- Job: a bearer inside a bed's side rail. It holds up one edge of the slatted base, and the rail itself.
- Datum: the rail's inner face, and the floor.
- The rail is 18 mm particleboard, its lower edge at 330 mm. No fixing may break through its outer face.
- Below stand two strips of 18 mm board end to end, each 1007 mm long. Their upper edges are at 335 mm, their middle 31 mm in from the rail.
- The slatted base is 890 mm wide and lies loose between rails 904 mm apart. Its underside belongs at 365 mm.
- End panels stand 2014 mm apart.
- Someone sitting on the edge puts 1100 N on it at one place, with 1.5 times in reserve.
- Dry bedroom; hardly seen once the base is in. 10,000 a year, for a shop that saws and drills.

A planed spruce batten does this with two saw cuts and some drilling. At 46 x 30 mm it fills the height from strip to base and reaches past the strip. Even if the base slides fully to the other rail, 32 mm of it stays supported. The length of 2000 mm leaves 7 mm free at each end.

The batten lies on top of the strips, so weight goes down by contact and not through screws alone. Four 8 mm dowels take the shear from the rail, and six countersunk screws pull the two together. A 60 mm screw passes 46 mm of spruce and enters the rail by 14 mm, 4 mm short of its outer face.

Four more screws, two into each strip, tie the ledge down. They sit 31 mm from the rail, in the middle of the strip.

The jig takes the batten by the faces that meet rail and strip. The other two faces may then vary or swell without moving the joint.

CAD program (OpenSCAD, mm):

```openscad
/*
Ledge. Its jig takes it by the faces that meet rail and strip; the other two are free, so it may vary and swell.

Y points up and Z away from the rail. The rail's inner face is at z = -46, the strips' upper edges
(335 above the floor) are at y = -15, and x = 0 is the middle of the length.
*/

$fn = 96;

WIDTH = 940;
LENGTH = 2050;
BOARD = 18;
INSIDE_W = WIDTH - 2 * BOARD;
INSIDE_L = LENGTH - 2 * BOARD;
MODULE_L = INSIDE_L / 2;
RECESS = 40;  // from the rail's outer face in to the strip
LEDGE_W = 46;  // lies on the strips, and carries rail and slatted base
LEDGE_H = 30;
LEDGE_L = 2000;
STRIP_X = WIDTH / 2 - RECESS - BOARD / 2;
DOWEL_D = 8;
EDGE_DEPTH = 20;
SCREW_D = 4;
CLEAR_D = 4.5;
TIE_SCREW_AT = [320];
LEDGE_SCREW_AT = [80, 400, 720];
LEDGE_DOWEL_AT = [240, 560];  // the rail's ends stay free to find the dowels in the end panels
eps = 0.01;

function both(sizes, about = 0) = [for (size = sizes, side = [-1, 1]) about + side * size];

LEDGE_SCREWS = both(LEDGE_SCREW_AT);
TIE_SCREWS = both(both(TIE_SCREW_AT, about = MODULE_L / 2));
TIE_SCREW_Z = INSIDE_W / 2 - STRIP_X - LEDGE_W;

// Runs down from z = 0 through the given thickness, with a 90 degree countersink for the head
module screw_hole(thickness) {
    translate([0, 0, -thickness - eps])
        cylinder(d = CLEAR_D, h = thickness + 2 * eps);
    translate([0, 0, -SCREW_D])
        cylinder(r1 = 0, r2 = SCREW_D + eps, h = SCREW_D + eps);
}

module ledge() {
    difference() {
        translate([-LEDGE_L / 2, -LEDGE_H / 2, -LEDGE_W])
            cube([LEDGE_L, LEDGE_H, LEDGE_W]);

        for (x = LEDGE_SCREWS)
            translate([x, 0, 0])
                screw_hole(LEDGE_W);

        for (x = TIE_SCREWS)
            translate([x, LEDGE_H / 2, TIE_SCREW_Z])
                rotate([-90, 0, 0])
                    screw_hole(LEDGE_H);

        for (x = both(LEDGE_DOWEL_AT))
            translate([x, 0, -LEDGE_W - eps])
                cylinder(d = DOWEL_D, h = EDGE_DEPTH + eps);
    }
}

ledge();
```
